- Holds the end of the last turn of a transformer winding, so the outer layer keeps its tension when the wire is cut.
- The last turn lies directly over a turn of the layer beneath. With their paper the two make a bundle 11 mm deep and 7.5 mm high.
- At each anchor the bundle is drawn pressed in by 0.5 mm all round, to 10 x 6.5 mm with 0.8 mm corners.
- The bare wire is 7.1 mm high and 5 mm deep. Its paper adds 0.2 mm above and below, and 0.25 mm at front and back. The two turns are 59 apart in the winding, at 4 V a turn: 236 V.
- An insulating collar sits directly above the bundle, and a glass wrap is later pulled tight over its front. Nothing may stand proud of either.
- Along the wire, the bundle is free and straight from 2 mm left of the coil's middle to 64 mm right of it.
- The winding averages up to 190 °C and is live; the coil is varnished and baked afterwards.
- Two hold each wire end, and a transformer has three: 12,000 a year.

A clip would be metal on a live winding, or a lump under the wrap. A loop of glass tape does the work in a fraction of a millimetre: it barely stretches, insulates, and stands 190 °C.

Two turns of 0.1 mm tape, pulled tight before the wire is cut, lash the last turn to the one beneath it, which is held by its own layer. They build up to 0.2 mm. A loop 0.5 mm thick and level with the bundle, at 11 x 7.5 mm, is too thick: its opening is 0.6 mm lower than the bare metal, and its 10 mm of depth leaves nothing for the paper between the two turns, which could short. The winding's designer is asked to have the paper stripped over the tape's width at the bundle's front and back only, and to draw the bundle so, not pressed in. Above, below and between the turns it stays, or bare edges would lie 0.5 mm apart at 236 V. The opening is then 10.5 x 7.5 mm and the outside 10.9 x 7.9 mm, so the wire isn't squeezed, and the wrap doesn't ride on the loop. But the loop is 0.4 mm higher than the bundle: it lies on the turns below, lifts the bundle by 0.2 mm and stands 0.2 mm above it. The collar's designer is therefore asked for a notch 0.5 mm deep, or the collar would ride on the loops. It runs over all the 66 mm free along the wire, as the wire between the loops is lifted too. The loop's inside corners follow the wire's 0.8 mm rounding.

The tape is 12.7 mm wide. Two such loops take 25.4 mm of the 66 mm free along the wire, so they can stand apart and keep the end from swinging about a single lashing. The varnish then soaks the tape and bonds it to the turns.

CAD program (FreeCAD, mm):

```python
"""Finish anchor. Glass tape, pulled tight before the wire is cut, so that the last layer keeps its tension.
Origin: where the bundle's upper front edge lies without the loop, at the loop's left end; x runs back into the coil, y up and z to the right along the wire."""

import math

import FreeCAD as App
import Part
from FreeCAD import Vector

LEG_W = 85
STACK = 120
LAMINATE = 3.18  # 1/8 in glass polyester
TURN_PITCH, TURN_EDGE = 7.5, 0.8  # the wire in its paper
BAR_T = 6.35
DUCT = BAR_T + LAMINATE
WEDGE_T = 6.35
TUBE_PLAY = 1
TUBE_R = 3
TUBE_STICK_D, CORNER_STICK_D = DUCT, 11.11  # 3/8 and 7/16 in
LAYERS = [
    ("tube", 2, None),
    ("inner secondary", 10, TUBE_STICK_D),  # turns 1 to 15 of the sheet
    ("outer secondary", 10, CORNER_STICK_D),  # turns 16 to 30
    ("barrier", 1.5, CORNER_STICK_D),
    ("inner primary", 11, None),  # turns 1 to 66 of the wire, in two layers
    ("outer primary", 11, CORNER_STICK_D),  # turns 67 to 126, in two more
    ("band", 0.5, None),  # glass tape, half lapped, over all the turns and onto both collars
]
ANCHOR_TAPE_W = 12.7
ANCHOR_TAPE_T = 0.2  # two turns of 0.1
FACE_PAPER = 0.25  # stripped under the tape, at the bundle's front and back only


def coil_build():
    """The rounds (x, y, radius) over which each layer lies in one quarter of the coil, from its side to its front: inside and outside."""
    rounds, inside, outside = [(LEG_W / 2 + TUBE_PLAY - TUBE_R, STACK / 2 + WEDGE_T - TUBE_R, TUBE_R)], {}, {}
    for layer, build, stick in LAYERS:
        if stick:
            x, y, r = rounds[-1]
            rounds = [*rounds, (x + math.sqrt((stick - DUCT) * (2 * r + DUCT)), y + r + DUCT - stick / 2, stick / 2)]
        inside[layer] = rounds
        outside[layer] = rounds = [(x, y, r + build) for x, y, r in rounds]
    return inside, outside


def half_sizes(layers):
    """Half width and half depth of each layer."""
    return {layer: Vector(max(x + r for x, _, r in rounds), max(y + r for _, y, r in rounds), 0) for layer, rounds in layers.items()}


def rounded_box(length, width, height, radius, corner):
    """Box with its upright edges rounded."""
    box = Part.makeBox(length, width, height, corner)
    return box.makeFillet(radius, [e for e in box.Edges if e.BoundBox.ZLength > height / 2])


INNER_ROUNDS, OUTER_ROUNDS = coil_build()
INSIDE, OUTSIDE = half_sizes(INNER_ROUNDS), half_sizes(OUTER_ROUNDS)
r = TURN_EDGE + ANCHOR_TAPE_T

depth = OUTSIDE["outer primary"].y - INSIDE["outer primary"].y - 2 * FACE_PAPER
# The loop lies on the turns below the bundle, and lifts the bundle by the tape's thickness
loop = rounded_box(
    depth + 2 * ANCHOR_TAPE_T,
    TURN_PITCH + 2 * ANCHOR_TAPE_T,
    ANCHOR_TAPE_W,
    r,
    Vector(FACE_PAPER - ANCHOR_TAPE_T, -TURN_PITCH, 0),
)
loop = loop.cut(
    rounded_box(
        depth,
        TURN_PITCH,
        ANCHOR_TAPE_W,
        TURN_EDGE,
        Vector(FACE_PAPER, ANCHOR_TAPE_T - TURN_PITCH, 0),
    )
)

result = loop
Part.show(result)
```
